This is the last pinion before a servo's output, and the most heavily loaded. Take heights from the underside of the wheel that drives it.

- Driving wheel: steel, bore 5.0 mm, 1.3 mm thick at the bore. It brings 0.38 N m at stall, and must not slip.
- Output wheel: 42 teeth, module 0.4, 25 degrees, no shift, centre 11.0 mm away, teeth from -4.3 to -0.3 mm; 140 N at stall.
- Turns on a 1.47 mm pin, greased, at 250 rpm.
- Room along the pin: from -4.35 to 1.65 mm.
- 500,000 a year; assembled by hand at a bench.

With 140 N on 4 mm of face at module 0.4, a 13-tooth pinion sees roughly 275 MPa at its roots. Tempered 42CrMo4 takes that with a good reserve for shocks. At 25 degrees the 13 teeth need no shift.

Pinion and wheel are joined by the teeth themselves. The top 1.5 mm is turned down to 5.08 mm, which leaves stubs 0.08 mm over the wheel's plain bore. They cut their own seat, so neither part needs a key or a matched spline. The shoulder where the full 6.0 mm teeth begin stops the wheel at the right height, and a small chamfer on the stubs starts them straight.

Below the shoulder 4.3 mm of teeth cover the whole output wheel. The total, 5.8 mm, leaves 0.05 mm below and 0.15 mm above, and gives a long 1.5 mm bore to steady the gear on its pin.

CAD program (FreeCAD, mm):

```python
"""Third pinion, drawn upside down: z = 0 is its top end, 1.5 mm above the wheel's underside, and z runs down from there."""

import math
import FreeCAD as App
import Part
from FreeCAD import Vector

STAGES = [(0.25, 12, 64, 0.3, 20), (0.3, 12, 48, 0, 25), (0.3, 12, 48, 0, 25), (0.4, 13, 42, 0, 25)]
BACKLASH = 0.035  # off each gear; it allows for moulded centres 0.05 off
BREAK = 0.15
PIN_BORE = 1.5
LARGE_SEAT = 5.0
PRESS = 0.08
WHEEL_3_Z = 32.5
PINION_3_Z = 28.2
PINION_3_L = 5.8


def pinion(stage):
    """Module, teeth, shift and pressure angle of a stage's pinion."""
    module, teeth, _, shift, angle = STAGES[stage - 1]
    return module, teeth, shift, angle


def tip_d(module, teeth, shift, _angle):
    return module * (teeth + 2 + 2 * shift)


def gear_outline(z, module, teeth, shift, angle):
    """Involute teeth, 2.25 modules deep, with a tooth on +x."""
    alpha = math.radians(angle)
    pitch, tip = module * teeth / 2, tip_d(module, teeth, shift, angle) / 2
    base, root = pitch * math.cos(alpha), tip - 2.25 * module
    thickness = module * (math.pi / 2 + 2 * shift * math.tan(alpha)) - BACKLASH
    foot = max(base, root)

    def flank(r, side, tooth):
        roll = math.acos(min(base / r, 1))
        half = thickness / (2 * pitch) + math.tan(alpha) - alpha - math.tan(roll) + roll
        turn = 2 * math.pi * tooth / teeth + side * half
        return Vector(r * math.cos(turn), r * math.sin(turn), z)

    edges = []
    for k in range(teeth):
        if root < foot:
            edges.append(Part.LineSegment(flank(root, -1, k), flank(foot, -1, k)).toShape())
        edges.append(Part.Arc(*[flank(r, -1, k) for r in (foot, (foot + tip) / 2, tip)]).toShape())
        turn = 2 * math.pi * k / teeth
        crest = Vector(tip * math.cos(turn), tip * math.sin(turn), z)
        edges.append(Part.Arc(flank(tip, -1, k), crest, flank(tip, 1, k)).toShape())
        edges.append(Part.Arc(*[flank(r, 1, k) for r in (tip, (foot + tip) / 2, foot)]).toShape())
        if root < foot:
            edges.append(Part.LineSegment(flank(foot, 1, k), flank(root, 1, k)).toShape())
        edges.append(Part.LineSegment(flank(root, 1, k), flank(root, -1, k + 1)).toShape())
    return Part.Face(Part.Wire(edges))


def half_section(points):
    """The section of a turned shape, from (diameter, height) points."""
    corners = [Vector(d / 2, 0, z) for d, z in points]
    return Part.Face(Part.makePolygon(corners + corners[:1]))


PINION_3_STUB = PINION_3_Z + PINION_3_L - WHEEL_3_Z
stage = 4
length = PINION_3_L
seat = LARGE_SEAT
stub = PINION_3_STUB
press = PRESS

d, stub_d = tip_d(*pinion(stage)), seat + press
blank = half_section([(PIN_BORE, 0), (stub_d - 2 * BREAK, 0), (stub_d, BREAK), (stub_d, stub), (d + 1, stub), (d + 1, length), (PIN_BORE, length)])
gear = gear_outline(0, *pinion(stage)).extrude(Vector(0, 0, length))
gear = gear.common(blank.revolve(Vector(0, 0, 0), Vector(0, 0, 1), 360))

result = gear.removeSplitter()
Part.show(result)
```
